The keel is the middle of a pool cleaner's belly and leads debris up to the turbine. Measure from the floor and the machine's centre, x aft.

- Above: a 3 mm bridge, underside z 30, x ±57, in a gap 67 wide at z 13 and 66.6 at z 30. It has holes for 3.5 mm screws at x ±49, y 0, and a 56.5 mm hole round the duct. The deck, z 45.5 to 49, has a 37.2 mm hole.
- Turbine duct: axis x −2, y 0, from z 46; socket 33.4 across, 4.3 deep; bore 31.8.
- Each side: a soft rotor about y ±83.5 sweeps radius 74 up to z 26.
- Below: an inlet insert bears at z 13. Its hooks, 5 mm wide, stand at x −44, y ±12 and catch outward at z 21.
- Aft: a notch to x 65, y ±15.5.

It passes 76 L/min at up to 0.15 bar suction, in chlorinated water and sun, and gets knocked on steps. 100,000 a year.

The piece has to be a floor, a funnel and a seal at once, so I mould it in one from ASA, which stands sun and chlorine. The volume pays for the tool.

The funnel opens 50 mm wide at z 28, 2 mm above the rotors, and narrows to a 31 mm bore. A spigot 33.2 across and 4 long enters the duct's socket, so suction isn't lost at the joint. Round the mouth the underside rises from z 13, which lets debris in from front and back.

The sides are hollowed to radius 76.2 round each rotor, leaving at least 2 mm to the blades. The belly is 3 mm thick and these side walls about 2.5.

Two 7.5 mm bosses reach up to the bridge and take the screws from above, so no heads show below. Two sleeves run up to z 21 and give the insert's hooks their ledges. A short tail fills the notch aft.

The model, in CadQuery:

```python
"""Keel."""

import math
import cadquery as cq

WALL = 3
DRAFT = 0.7  # degrees, on ribs, bosses and bores
SIDES = (-1, 1)  # the two ways from the centre: along y for rotors and hooks, along x for screws
PILOT = 2.7
BOSS = 7.5
SCRUBBER_Y = 83.5
BLADE_R = 74
RIM_Z = 13
INLET_X, INLET_R, MOUTH_R, MOUTH_Z = -2, 15.5, 25, 28
FUNNEL_TOP, FUNNEL_SPIGOT = 46, (33.2, 4)  # the spigot that seals in the turbine's duct, across and long
KEEL_X, KEEL_Y, KEEL_SCREW_X, BRIDGE_Z = 57, 33, 49, 30


def tan(degrees):
    return math.tan(math.radians(degrees))


def cone(d, start, height, draft=DRAFT):
    """A boss or cored hole along z, d across at its start; a negative height goes down."""
    length = abs(height)
    solid = cq.Solid.makeCone(d / 2, d / 2 - length * tan(draft), length, cq.Vector(*start), cq.Vector(0, 0, height / length))
    return cq.Workplane(obj=solid)


def turned(profile):
    """A profile of (radius, height) revolved about the inlet's axis."""
    return cq.Workplane("XZ", origin=(INLET_X, 0, 0)).polyline(profile).close().revolve(360, (0, 0, 0), (0, 1, 0))


def blade_rooms(t):
    """What the keel leaves free for the blades; its walls stand t outside."""
    d, height = 2 * (BLADE_R + 2.3 + t), BRIDGE_Z - 4
    if t:
        rooms = [cone(d, (0, side * SCRUBBER_Y, BRIDGE_Z + 1), -height, -DRAFT) for side in SIDES]
    else:
        rooms = [cone(d, (0, side * SCRUBBER_Y, 5), height) for side in SIDES]
    return rooms[0].union(rooms[1])


def belly(t):
    """All that lies above the keel's underside, raised by t."""
    return turned([(MOUTH_R + 0.1, MOUTH_Z - 1 + t * 1.6), (38 + t * 0.4, RIM_Z + t), (80, RIM_Z + t), (80, 40), (MOUTH_R + 0.1, 40)])


def funnel(t):
    """The bore of the inlet, grown by t."""
    return turned([(0, MOUTH_Z), (MOUTH_R + t, MOUTH_Z), (MOUTH_R + t - 0.05, MOUTH_Z + 0.5 + t * 0.6), (INLET_R + t, 38 + t * 0.5), (INLET_R + t - 0.15, FUNNEL_TOP), (0, FUNNEL_TOP)])


def keel_tail():
    outline = (
        cq.Workplane("XY")
        .moveTo(KEEL_X - 3, -15)
        .lineTo(KEEL_X, -15)
        .threePointArc((58, -10.5), (61, -7))
        .threePointArc((64.5, 0), (61, 7))
        .threePointArc((58, 10.5), (KEEL_X, 15))
        .lineTo(KEEL_X - 3, 15)
        .close()
        .extrude(25)
    )
    profile = (
        cq.Workplane("XZ")
        .polyline([(KEEL_X - 2, RIM_Z + 1), (KEEL_X - 0.4, RIM_Z + 0.1), (65, 18.2), (65, 21), (KEEL_X - 2, RIM_Z + WALL - 0.5)])
        .close()
        .extrude(25, both=True)
    )
    return outline.intersect(profile)


INSERT_HOOK_X, INSERT_HOOK_Y, INSERT_HOOK_Z = -44, 12, RIM_Z + 8


def make_keel():
    block = cq.Workplane("XY", origin=(0, 0, RIM_Z)).rect(2 * KEEL_X, 2 * KEEL_Y).extrude(BRIDGE_Z - RIM_Z, taper=DRAFT)
    keel = belly(0).intersect(block).cut(blade_rooms(0))
    keel = keel.cut(belly(WALL).cut(blade_rooms(2.2)))

    spigot = (INLET_X, 0, FUNNEL_TOP), FUNNEL_SPIGOT[1]
    keel = keel.union(funnel(WALL)).union(cone(FUNNEL_SPIGOT[0], *spigot))
    keel = keel.cut(funnel(0)).cut(cone(2 * INLET_R - 0.3, *spigot))
    keel = keel.union(keel_tail())

    hole_x, hole_y = 5.2, 2.45
    hole_z = RIM_Z - 1
    hole_depth = INSERT_HOOK_Z - hole_z
    grown = 2 * hole_depth * tan(0.55)
    for side in SIDES:
        keel = keel.union(cone(BOSS, (side * KEEL_SCREW_X, 0, RIM_Z + 1), BRIDGE_Z - RIM_Z - 1))
        keel = keel.cut(cone(PILOT + 0.1, (side * KEEL_SCREW_X, 0, BRIDGE_Z), RIM_Z + 2 - BRIDGE_Z, 0.5))

        y = side * (INSERT_HOOK_Y + 0.05 - hole_y / 2)
        collar = (
            cq.Workplane("XY", origin=(INSERT_HOOK_X, y, RIM_Z + 1))
            .rect(hole_x + 2 * 1.7, hole_y + 2 * 1.7)
            .extrude(INSERT_HOOK_Z - RIM_Z - 1, taper=DRAFT)
        )
        hole = (
            cq.Workplane("XY", origin=(INSERT_HOOK_X, y, hole_z))
            .rect(hole_x + grown, hole_y + grown)
            .extrude(hole_depth, taper=0.55)
        )
        keel = keel.union(collar).cut(hole)
    return keel


result = make_keel()
```
